Right-hand upright of an enclosed benchtop engraving mill. Points are (x, z) from its rear edge, forward negative, and the bench.

Inner face: M4 threads of two cross plates at x −65 and −431, z 31 and 95, with 4 mm dowels projecting 4.5 at z 80.5; two 20 mm shafts, tapped M5, at (−150, 263) and (−150, 343), each pushing up to 45 N fore and aft from the cut; a bridge on M3 screws at x −79, z 275, 317, 359.

Outer face: a hood clamped with 900 N on a 6 mm pivot at (−119, 177), and its M4 stop screw at (−167.2, 275.9).

Edges: M3 cover screws, rear at z 65, 130, 228, 254.5, 279; top, z 397 with a 35 mm rear bevel, at x −54, −174. The keypad slopes 42° down to (−496, 74).

Hands reach the table past it, ahead of x −200. 300 a year.

Shafts, cross plates and covers all end in this one piece, so it must be thick enough to tap in its edge. At 7.94 mm an M3 thread keeps 2.5 mm of metal on each side. I take 6061-T6, laser-cut to outline and then milled for the fitted features.

Each shaft sits 2 mm deep in a 20.02 mm seat, so the seat and not the screw takes the side push: the seat's 0.5 mm lead-in and the 0.4 mm chamfer on the shaft's end leave 1.1 mm to bear, and 45 N on 20 x 1.1 mm is 2.0 MPa, which is little for 6061-T6. The M5 heads lie in 3 mm counterbores outside, which leaves 2.9 mm between the two. Reamed blind holes take the dowels with a slip fit, and the M4 heads of the cross plates are sunk 5 mm.

Ahead of x −198 the outline drops from the top to z 255 and slopes on to (−300, 140), which opens the side for the operator's hands. The nose follows the keypad's 42 degrees. Milled chamfers of 0.3 mm break the edges.

CAD program (FreeCAD, mm):

```python
"""Side plate right."""

import math
import FreeCAD as App
import Part
from FreeCAD import Vector

DECK_T = 1.52
SIDE_T = 7.94
EDGE_BREAK = 0.3  # milled edges are chamfered
PITCH = {2: 0.4, 3: 0.5, 4: 0.7, 5: 0.8, 6: 1.0}
CLEAR = {3: 3.4, 4: 4.5, 5: 5.5}
CBORE_D, CBORE_H = 8, 4.5  # for M4 cap screws
DOWEL_D = 4
DOWEL_OUT = 4.5
LEAD_IN = 0.5
REAR = Vector(1, 0, 0)
UP = Vector(0, 0, 1)
FOOT_H = 15
TOP_Z, CHAMFER, DEPTH, BROW_X = 397, 35, 498, -198
NOSE_Z, NOSE_ANGLE, LEDGE_Z = 76, 42, 120
NOSE_RUN = 1 / math.tan(math.radians(NOSE_ANGLE))
THROAT = [(BROW_X, 255, 20), (-300, 140, 30)]  # the side plate's edge behind the hood's cheek
CROSS_X = (-65, -431)
CROSS_Z = FOOT_H + DECK_T
CROSS_SCREW_Z, CROSS_DOWEL_Z = (CROSS_Z + 14.5, CROSS_Z + 78.5), CROSS_Z + 64
COVER_TOP_X, COVER_SCREW_Z, ROOF_SCREW_Z, POST_SCREW_Z, PANEL_SCREW_Z = (-174, -54), 279, 254.5, (130, 228), 65
PIVOT_X = -119
PIVOT_Z = 177
PIVOT_D = 6
STOP_R = 110
STOP_ANGLE = 116
X_SHAFT_D = 20
X_SHAFT_SEAT = 2
BLOCK = 36
NUT_REACH = 27
BED = 41  # from the axis of the carriage's lead screw back to the bridge
X_SHAFT_X = -150
X_SHAFT_Z = (263, 343)
X_SHAFT_CBORE = (10.5, 3)
CARRIAGE_X = X_SHAFT_X - BLOCK / 2
X_SCREW_X = CARRIAGE_X + NUT_REACH
BRIDGE_X = X_SCREW_X + BED
BRIDGE_SCREWS = [(BRIDGE_X + 21, z) for z in (275, 317, 359)]


def drill(point, normal, d, depth):
    """A cutter that enters the work at point, against normal."""
    return Part.makeCylinder(d / 2, depth, point, normal * -1)


def tap(point, normal, size, depth):
    """A blind thread, with its core hole two pitches deeper."""
    return [drill(point, normal, size, depth),
            drill(point, normal, size - PITCH[size], depth + 2 * PITCH[size])]


def counterbore(point, normal, depth, head=CBORE_H):
    """For an M4 cap screw."""
    return [drill(point, normal, CLEAR[4], depth), drill(point, normal, CBORE_D, head)]


def seat(point, normal, d, depth):
    """A fitted bore with its lead-in."""
    return [drill(point, normal, d, depth),
            Part.makeCone(d / 2 + LEAD_IN, d / 2, LEAD_IN, point, normal * -1)]


def dowel_hole(point, normal):
    """Blind and reamed to a slip fit, with its pilot hole deeper."""
    return seat(point, normal, DOWEL_D + 0.02, DOWEL_OUT + 0.5) + [
        drill(point, normal, DOWEL_D - 0.2, DOWEL_OUT + 1.5)]


def outline(corners):
    """A face in the XZ plane through corners (x, z, radius)."""
    points = [Vector(x, 0, z) for x, z, radius in corners]
    arcs = []
    for i, (x, z, radius) in enumerate(corners):
        p = points[i]
        u = (points[i - 1] - p).normalize()
        v = (points[(i + 1) % len(points)] - p).normalize()
        half = u.getAngle(v) / 2
        bisector = (u + v).normalize()
        length = radius / math.tan(half)
        middle = p + bisector * (radius / math.sin(half) - radius)
        arcs.append((p + u * length, middle, p + v * length))
    edges = []
    for i, (start, middle, end) in enumerate(arcs):
        edges.append(Part.LineSegment(arcs[i - 1][2], start).toShape())
        edges.append(Part.Arc(start, middle, end).toShape())
    return Part.Face(Part.Wire(edges))


def polar(radius, angle, x=0, y=0):
    return x + radius * math.cos(math.radians(angle)), y + radius * math.sin(math.radians(angle))


side = -1

out, inward = Vector(0, side, 0), Vector(0, -side, 0)
ledge_x = -DEPTH + (LEDGE_Z - NOSE_Z) * NOSE_RUN
plate = outline([(0, FOOT_H, 1), (0, TOP_Z - CHAMFER, 3), (-CHAMFER, TOP_Z, 3), (BROW_X, TOP_Z, 20), *THROAT,
                 (ledge_x, LEDGE_Z, 5), (-DEPTH, NOSE_Z, 8), (-DEPTH, FOOT_H, 10)]).extrude(out * SIDE_T)

# the edges along both faces of the sheet
rims = [e for e in plate.Edges if abs(e.CenterOfMass.y - side * SIDE_T / 2) > SIDE_T / 4]
plate = plate.makeChamfer(EDGE_BREAK, rims)

holes = []
for x in CROSS_X:
    for z in CROSS_SCREW_Z:
        holes += counterbore(Vector(x, side * SIDE_T, z), out, SIDE_T, head=5)
for z in X_SHAFT_Z:
    p = Vector(X_SHAFT_X, side * SIDE_T, z)
    holes += [drill(p, out, CLEAR[5], SIDE_T), drill(p, out, *X_SHAFT_CBORE)]
plate = plate.cut(holes)

# the mouths of the counterbores on the outside
mouths = [e for e in plate.Edges
          if len(e.Vertexes) == 1 and isinstance(e.Curve, Part.Circle)
          and abs(e.CenterOfMass.y - side * SIDE_T) < 0.001 and e.Curve.Radius > CBORE_D / 2 - 0.1]
plate = plate.makeChamfer(EDGE_BREAK, mouths)

holes = [drill(Vector(PIVOT_X, side * SIDE_T, PIVOT_Z), out, PIVOT_D + 0.1, SIDE_T)]
stop_x, stop_z = polar(STOP_R, STOP_ANGLE, PIVOT_X, PIVOT_Z)
holes.append(drill(Vector(stop_x, side * SIDE_T, stop_z), out, 4, SIDE_T))
for z in X_SHAFT_Z:
    holes += seat(Vector(X_SHAFT_X, 0, z), inward, X_SHAFT_D + 0.02, X_SHAFT_SEAT)
for x in CROSS_X:
    holes += dowel_hole(Vector(x, 0, CROSS_DOWEL_Z), inward)
for x, z in BRIDGE_SCREWS:
    holes += tap(Vector(x, 0, z), inward, 3, 5.8)
for z in (PANEL_SCREW_Z, *POST_SCREW_Z, ROOF_SCREW_Z, COVER_SCREW_Z):
    holes += tap(Vector(0, side * SIDE_T / 2, z), REAR, 3, 8)
for x in COVER_TOP_X:
    holes += tap(Vector(x, side * SIDE_T / 2, TOP_Z), UP, 3, 8)
plate = plate.cut(holes)

result = plate.removeSplitter()
Part.show(result)
```
